This part closes the front of a small air cylinder and guides its piston rod. The rod is ground stainless, 5.96 mm across, and runs 45 mm each way at up to 500 mm/s. Its outer end floats, so side load is small. Lubrication is one filling of grease.

Measure depth inward from the cylinder body's front face. The hole is 17 mm wide to 5 deep, then a cone of 20 degrees to the axis leads to a 16 mm seat, which ends at 16.6; the 15 mm bore begins at 18. A circlip in a groove from 1.8 to 2.9 deep holds a 1.5 mm washer, which bears on the cover at 4.4 deep and also retains the rod seal, a U-cup 6 x 9 x 2.5. A 13.5 x 1.5 O-ring seals the outside. Air enters through the wall from 12.5 to 15.5 deep. The piston's rubber face comes to 19 and may overrun by 1 mm. Proof is 10.5 bar; we build 1,500 a year.

The cover is itself the rod's bearing, so it is turned from phosphor bronze, which runs on ground stainless with grease. A separate bush pressed into an aluminium cover would add a piece and a fit.

The bore is 6 mm, 0.04 over the rod, and bears over 10.3 mm. Outside, bearing and seal recess are cut in one chucking, so they share one axis.

The recess is 9 mm across and 3 deep, which gives the 2.5 mm U-cup half a millimetre of axial room. It opens to the front, where the washer closes it.

Outside, a cone seats the cover against the hole's cone. The 15.94 mm land carries the O-ring in a groove of 13.6 mm root: 1.2 mm of room for a 1.5 mm cord, or 20% squeeze. From 11.5 deep an 11.5 mm nose lets air pass round it. The nose ends at 18, where the piston's rubber lands after 1 mm of overrun.

The part in FreeCAD (millimetres):

```python
"""Rod cover, from its inner face, which lies 18 deep in the body; z points to the front."""

import math
import FreeCAD as App
import Part
from FreeCAD import Vector

LEAD = 0.3  # lead-in chamfer
BREAK = 0.2  # small chamfer on the land's inner edge
MOUTH_D, MOUTH_L = 17, 5  # wider than a fitted O-ring, which so passes the circlip's groove untouched
SEAT_D = 16  # wider than the piston's seal, which so passes the front port untouched
CONE_ANGLE = 20  # of the cones that lead the seals from mouth to seat and from seat to bore
CONE = math.tan(math.radians(CONE_ANGLE))
FRONT_SEAT = 18
CLIP_EDGE = 1.8
CLIP_GROOVE_W = 1.1
CLIP_IN = CLIP_EDGE + CLIP_GROOVE_W
HEAD_D, COVER_D, NOSE_D = MOUTH_D - 0.1, SEAT_D - 0.06, 11.5
FRONT_LAND = 11.5
FRONT_FACE = FRONT_SEAT
ORING_AT, ORING_GROOVE_W, ORING_GROOVE_D = 8, 2, 13.6
WASHER_T = 1.5
ROD_COVER_L = FRONT_FACE - CLIP_IN - WASHER_T
ROD_SEAL_D = 9
ROD_SEAL_ROOM = 3
ROD = 6


def half_section(*points):
    """The (radius, z) outline of a round piece."""
    corners = [Vector(r, 0, z) for r, z in points]
    return Part.Face(Part.makePolygon(corners + corners[:1]))


def groove(r, root, at, width):
    """Corners of a square groove in a half section that runs toward +z."""
    return [(r, at - width / 2), (root, at - width / 2), (root, at + width / 2), (r, at + width / 2)]


def cone_depth(d):
    """Depth at which the mouth's cone has this diameter."""
    return MOUTH_L + (MOUTH_D - d) / 2 / CONE


def cover_outside(face, land, length):
    """Outside of the cover from the inner face: nose, land with its O-ring groove, stop cone, head."""
    nose, r, head = NOSE_D / 2, COVER_D / 2, HEAD_D / 2
    return [(nose - LEAD, 0), (nose, LEAD), (nose, face - land), (r - BREAK, face - land), (r, face - land + BREAK),
            *groove(r, ORING_GROOVE_D / 2, face - ORING_AT, ORING_GROOVE_W),
            (r, face - cone_depth(COVER_D)), (head, face - cone_depth(HEAD_D)), (head, length)]


floor = ROD_COVER_L - ROD_SEAL_ROOM
section = half_section((ROD / 2 + LEAD, 0), *cover_outside(FRONT_FACE, FRONT_LAND, ROD_COVER_L),
                       (ROD_SEAL_D / 2 + LEAD, ROD_COVER_L), (ROD_SEAL_D / 2, ROD_COVER_L - LEAD),
                       (ROD_SEAL_D / 2, floor), (ROD / 2, floor), (ROD / 2, LEAD))
cover = section.revolve(Vector(0, 0, 0), Vector(0, 0, 1), 360)

result = cover
Part.show(result)
```
